- One of two blades on a small drone's rotor that turns anticlockwise, seen from above.
- Two blades together lift 0.4 N at 7,200 rpm; hover is near 5,600 rpm.
- Pivot: a fixed 3 mm post, 7 mm from the rotor axis. The blade hangs loose on it, is thrown out by the spin and swings back when it hits something.
- At the pivot it lies between a plate and a cap, 2.6 mm apart, which reach 3.6 mm from the post's centre. A 4.4 mm column stands on the rotor axis.
- The next rotor's axis is 132 mm away; keep the tip within 60 mm of your own.
- It must survive strikes on furniture and hurt fingers as little as possible. 1.2 million a year.

A large slow disc needs the least power, so the tip goes out to 48 mm from the pivot, 55 mm from the axis. Two such discs still pass each other with 22 mm to spare.

The chord is widest, 16 mm, at 15 mm from the pivot and falls to 8 mm at the tip. Pitch falls from 23° to 18° over the same length, since the inner part moves slower and meets the air at a steeper angle. Near the post the blade is almost flat, because plate and cap leave only 2.6 mm.

The eye is 2.3 mm thick with a 3.25 mm bore, loose enough to swing. At full speed about 0.5 g at 27 mm from the axis pulls with 8 N, only 1 MPa across the eye. A short rib stiffens the root where the twist begins.

I mould it in polypropylene, which bends in a strike where a stiffer plastic would chip. Edges stay 0.7 mm thick: they fill easily and are blunter on fingers.

The model, in build123d:

```python
"""Anticlockwise blade. The origin lies on the pivot post's axis, 7 mm from the rotor's, at half the eye's thickness; x points to the tip and z up."""

import functools
from math import atan2, cos, radians, sin, tan
from build123d import *

PLAY = 0.25  # on the diameter of moulded journals
SIDES = (1, -1)  # the blade's back, its underside
PIVOT_D = 3
EYE_D = 6.8
EYE_H = 2.3
ROOT_RIB = (4.8, 11, 1.6, 2.3)  # on the blade's back: from, to, width, top
BLADE_ROWS = [(1.9, 2.5, -2.5, 0, 2.1, 1.9), (4.6, 2.8, -2.8, 3, 2.0, 1.6), (8, 5.2, -5.2, 17, 1.5, 1.0), (12, 7.4, -7.6, 23, 1.2, 0.7),
              (15, 7.8, -8.2, 23, 1.1, 0.7), (24, 6.8, -7.0, 22, 1.0, 0.7), (36, 5.4, -5.5, 20, 0.95, 0.7), (48, 4.0, -4.0, 18, 0.9, 0.7)]
CAMBER = 0.045


def slope(angle):
    return tan(radians(angle))


def outline(corners, z=0, inset=0):
    """The face at height z inside corners (x, y, radius), taken anticlockwise and moved in by inset."""
    points = [Vector(c[0], c[1], z) for c in corners]
    turns = []
    for k, corner in enumerate(corners):
        come, go = (points[k] - points[k - 1]).normalized(), (points[(k + 1) % len(points)] - points[k]).normalized()
        turn = atan2(come.cross(go).Z, come.dot(go))
        inward = Vector(-come.Y - go.Y, come.X + go.X).normalized()
        tip, way = points[k] + inward * (inset / cos(turn / 2)), 1 if turn > 0 else -1
        r = max(corner[2] - way * inset, 0.3) if corner[2:] and corner[2] else 0
        run = r * tan(abs(turn) / 2)
        turns.append((tip - come * run, tip + inward * (way * r * (1 / cos(turn / 2) - 1)), tip + go * run, r))
    edges = []
    for k, (start, middle, end, r) in enumerate(turns):
        edges += [Edge.make_three_point_arc(start, middle, end)] if r else []
        edges.append(Edge.make_line(end, turns[(k + 1) % len(turns)][0]))
    return Face(Wire(edges))


def between(*faces):
    return Solid.make_loft([f.outer_wire() for f in faces], ruled=True)


def prism(corners, z0, z1, draft=0, inset=0):
    """An outline drawn from z0 to z1, narrowing by the draft on its way."""
    return between(outline(corners, z0, inset), outline(corners, z1, inset + abs(z1 - z0) * slope(draft)))


def block(x0, x1, y0, y1, z0, z1, draft=0, r=0):
    return prism([(x0, y0, r), (x1, y0, r), (x1, y1, r), (x0, y1, r)], z0, z1, draft)


def blade_line(row, share, lift=0):
    """A point of a blade's section: share runs from the trailing to the leading edge, and lift from its underside (-1) to its back (1)."""
    x, lead, trail, pitch, thick, edge = row
    along, bow = trail + (lead - trail) * share, 4 * share * (1 - share)
    camber = CAMBER * (lead - trail) * bow * min(pitch / 16, 1)
    return Vector(x, along * cos(radians(pitch)), along * sin(radians(pitch)) + camber + lift * (edge + (thick - edge) * bow) / 2)


def blade_stations(count=19):
    """Rows at even steps, on curves that pass through the given ones and never overshoot them."""
    rows = BLADE_ROWS
    rates = [[(v - u) / (b[0] - a[0]) for u, v in zip(a, b)] for a, b in zip(rows, rows[1:])]
    slopes = [rates[0], *([2 * p * q / (p + q) if p * q > 0 else 0 for p, q in zip(a, b)] for a, b in zip(rates, rates[1:])), rates[-1]]
    stations = []
    for i in range(count):
        x = rows[0][0] + (rows[-1][0] - rows[0][0]) * i / (count - 1)
        k = max(j for j in range(len(rows) - 1) if rows[j][0] <= x)
        h = rows[k + 1][0] - rows[k][0]
        t = (x - rows[k][0]) / h
        stations.append([(1 + 2 * t) * (1 - t) ** 2 * a + t * (1 - t) ** 2 * h * p + t * t * (3 - 2 * t) * b + t * t * (t - 1) * h * q
                         for a, b, p, q in zip(rows[k], rows[k + 1], slopes[k], slopes[k + 1])])
    return stations


def blade_section(row):
    back, under = ([blade_line(row, share, lift) for share in (0, 0.5, 1)] for lift in SIDES)
    return Face(Wire([Edge.make_three_point_arc(*back), Edge.make_line(back[2], under[2]), Edge.make_three_point_arc(*under[::-1]), Edge.make_line(under[0], back[0])]))


@functools.cache
def make_anticlockwise_blade():
    with BuildPart() as blade:
        loft([blade_section(row) for row in blade_stations()])
        start, end, w, top = ROOT_RIB
        add(block(start, end, -w / 2, w / 2, 0.5, top, 5, 0.7))
        Cylinder(EYE_D / 2, EYE_H)
        Cylinder((PIVOT_D + PLAY) / 2, EYE_H, mode=Mode.SUBTRACT)
    return blade.part


result = make_anticlockwise_blade()
```
